A mopping robot shakes the middle of its cloth through a flat PA6-GF30 strip, 173 × 33.5 mm. Something has to make the cloth follow the strip, yet let the owner peel it off for the laundry. That is this part, and two of them share the strip, one on each half.

The cloth's back is looped microfibre felt and lies 1 mm below the strip's underside. The strip moves 1.5 mm either way, 3,000 times a minute. The drive can push with about 8 N at most, taken by both parts together. Everything is wet during use and warm while drying. The part stays on the strip for the robot's life; only the cloth comes off. We need 400,000 a year.

Holding looped felt sideways while letting it peel is what hook tape does. I die cut the part from self-adhesive hook sheet, so it needs no mould, and assembly is peel and press.

The sheet is 1 mm thick and fills the gap between strip and cloth, so the cloth stays flat.

Each piece is 60 × 16 mm. Two of them give 1,920 mm², and the drive's 8 N then loads hooks and adhesive in shear with only about 4 kPa. The piece fits on its half of the strip with room to spare for placing it by hand.

The corners are rounded to 2 mm. Peeling starts at a corner, and a sharp one would lift from the strip first. Whether the adhesive holds through years of wet and warm cycles has to be tested.

The part in OpenSCAD (millimetres):

```openscad
// Hook patch.

$fn = 96;

size = [60, 16];
thickness = 1;
corner_r = 2;

module rounded_rect(size, r) {
    offset(r = r)
        square([size[0] - 2 * r, size[1] - 2 * r], center = true);
}

linear_extrude(height = thickness)
    rounded_rect(size, corner_r);
```
